On a folding drone, this fitting ends the tube that carries one rotor and forms the moving half of its hinge. Measure along the tube from the fork's centre. The carbon tube is 30 mm outside and 26 mm inside, and cables run through it. The fixed half offers a half-round seat of 32.1 mm bore from 36 to 52.5 mm, and two lugs 26.2 mm apart round a 6 mm upright pin at 36 mm, 25 mm to the side. Flanged bushes, 8 mm outside with 1 mm flanges, go between.

A hand collar with an M40 x 1.5 thread, 36.3 mm bore at its tail and 7 mm of travel locks the joint from outside. Folded, the fitting rests on a flat whose plane passes through the pin's axis, 82° from the tube's axis. The rotor lifts 57 N at 462 mm. It works in rain and grit; 600 a year.

The collar turns on this piece daily, so it is 6061-T6, turned and milled, then hard anodised. The thread's flanks are to be cut slightly under size to leave room for that coating.

The 32 mm nose enters the seat with 0.1 mm of play, and its 26 mm bore continues the tube's for the cables. Just outside the seat the rotor gives 57 N x 408 mm = 23 N m, which is 13 MPa in the nose. Behind it come 14 mm of thread and a 36 mm body that guides the collar's tail. The tube is bonded 36 mm deep, with a 4.1 mm cross hole for a bolt, which also stops the backed-off collar. Two flats seat its head and nut.

The ear is 24 mm high, so with both bush flanges it fills the lugs but for 0.2 mm. Its heel reaches 18 mm from the pin, a useful lever for the folding stop.

CAD program (CadQuery, mm):

```python
"""Branch sleeve."""

import math
import cadquery as cq

FORK = 60  # each branch from its boom's line
BOND = 0.3
LEAD_IN = 0.5
BRANCH_D = 30
FACE_S, NOSE_D, NOSE_END, CABLE_BORE = 36, 32, 54, 26
HINGE_Y = 25
EAR_T = 24
EAR_R = 7
EAR_FILLET = 4.2
BUSH_D = 8
FOLDS = (80, 64)  # facing branches cross: those of the anticlockwise rotors fold first, the others lie outside them
HEEL_R, HEEL_TIP = 18, 5  # the ear's heel, which lands on the junction's side
THREAD_D = 40
THREAD_END = 68
SLEEVE_D, SLEEVE_END, SLEEVE_SEAT, SLEEVE_FLATS = 36, 96, 60, 35
COLLAR_S = 46
COLLAR_L = 34
COLLAR_TRAVEL = 7
COLLAR_DRAW = 2.5  # how much further the collar can go, to take up play and wear
BRANCH_BOLT_S = COLLAR_S + COLLAR_L + COLLAR_TRAVEL + 3.5  # its head stops the collar
BRANCH_BOLT_D, FLATS_S = 4.1, BRANCH_BOLT_S - 5
JUNCTION_H = 43
JUNCTION_BACK = -28
CHEEK_S = COLLAR_S - COLLAR_DRAW


def sin(angle):
    return math.sin(math.radians(angle))


def cos(angle):
    return math.cos(math.radians(angle))


def turned_by(point, angle):
    return (point[0] * cos(angle) - point[1] * sin(angle), point[0] * sin(angle) + point[1] * cos(angle))


def round_piece(profile):
    """A piece that is round about x, from its profile, (diameter, place along the axis)."""
    return cq.Workplane("XY").polyline([(x, d / 2) for d, x in profile]).close().revolve(360, (0, 0, 0), (1, 0, 0))


HINGE = (FACE_S, HINGE_Y)
FORK_HINGE = turned_by(HINGE, FORK)
SIDE_ANGLE = 180 - FORK + math.degrees(math.atan2(FORK_HINGE[1] - JUNCTION_H / 2, FORK_HINGE[0] - JUNCTION_BACK))  # the junction's side, from the open branch
HEEL_ANGLE = SIDE_ANGLE - FOLDS[0]
SLEEVE_OUTSIDE = [(NOSE_D, FACE_S), (NOSE_D, NOSE_END), (THREAD_D - 2.4, NOSE_END), (THREAD_D, NOSE_END + 1.2), (THREAD_D, THREAD_END - 1.2), (THREAD_D - 2.4, THREAD_END),
                  (SLEEVE_D, THREAD_END), (SLEEVE_D, SLEEVE_END - 1), (SLEEVE_D - 2, SLEEVE_END)]
SLEEVE_INSIDE = [(CABLE_BORE, FACE_S), (CABLE_BORE, SLEEVE_SEAT), (BRANCH_D + BOND, SLEEVE_SEAT), (BRANCH_D + BOND, SLEEVE_END - LEAD_IN), (BRANCH_D + BOND + 1, SLEEVE_END)]


def from_hinge(point, angle=0):
    x, y = turned_by(point, angle)
    return (FACE_S + x, HINGE_Y + y)


def hinge_ear():
    """The hinge's ear; its heel lands flat on the junction's side when the branch is folded."""
    heel = [from_hinge(point, HEEL_ANGLE) for point in ((HEEL_R - 0.5, 0.4 - HEEL_TIP), (HEEL_R, 0))]
    return (
        cq.Workplane("XY")
        .polyline([from_hinge((-EAR_R, 0)), from_hinge((-EAR_R, -EAR_R)), from_hinge((0, -EAR_R)), (FACE_S, 0), (CHEEK_S, 0), (CHEEK_S, heel[0][1] - 2), *heel, HINGE])
        .close()
        .extrude(EAR_T / 2, both=True)
        .union(cq.Workplane("XY").center(*HINGE).circle(EAR_R).extrude(EAR_T / 2, both=True))
        .edges("|Z")
        .edges(cq.selectors.NearestToPointSelector((*from_hinge((EAR_R, 0), HEEL_ANGLE), 0)))
        .fillet(EAR_FILLET)
    )


root = (
    cq.Workplane("YZ", origin=(FACE_S, 0, 0))
    .circle(NOSE_D / 2)
    .extrude(CHEEK_S - FACE_S)
    .union(
        cq.Workplane("YZ", origin=(FACE_S, 0, 0))
        .center(HINGE_Y / 2, 0)
        .rect(HINGE_Y, EAR_T)
        .extrude(CHEEK_S - FACE_S)
    )
    .edges("|X")
    .filter(lambda edge: 1 < edge.Center().y < NOSE_D / 2 - 1)
    .fillet(EAR_FILLET)
)

flats = (
    cq.Workplane("XY")
    .pushPoints([(FLATS_S, 0, SLEEVE_FLATS / 2 + 1), (FLATS_S, 0, -SLEEVE_FLATS / 2 - 1)])
    .box(SLEEVE_D, SLEEVE_D, 2, centered=(False, True, True))
)

sleeve = (
    round_piece([(0, FACE_S), *SLEEVE_OUTSIDE, (0, SLEEVE_END)])
    .union(hinge_ear())
    .union(root)
    .cut(round_piece([(0, FACE_S), *SLEEVE_INSIDE, (0, SLEEVE_END)]))
    .cut(flats)
    .cut(cq.Workplane("XY").center(*HINGE).circle(BUSH_D / 2).extrude(EAR_T, both=True))
    .cut(cq.Workplane("XY").center(BRANCH_BOLT_S, 0).circle(BRANCH_BOLT_D / 2).extrude(SLEEVE_D, both=True))
)

result = sleeve
```
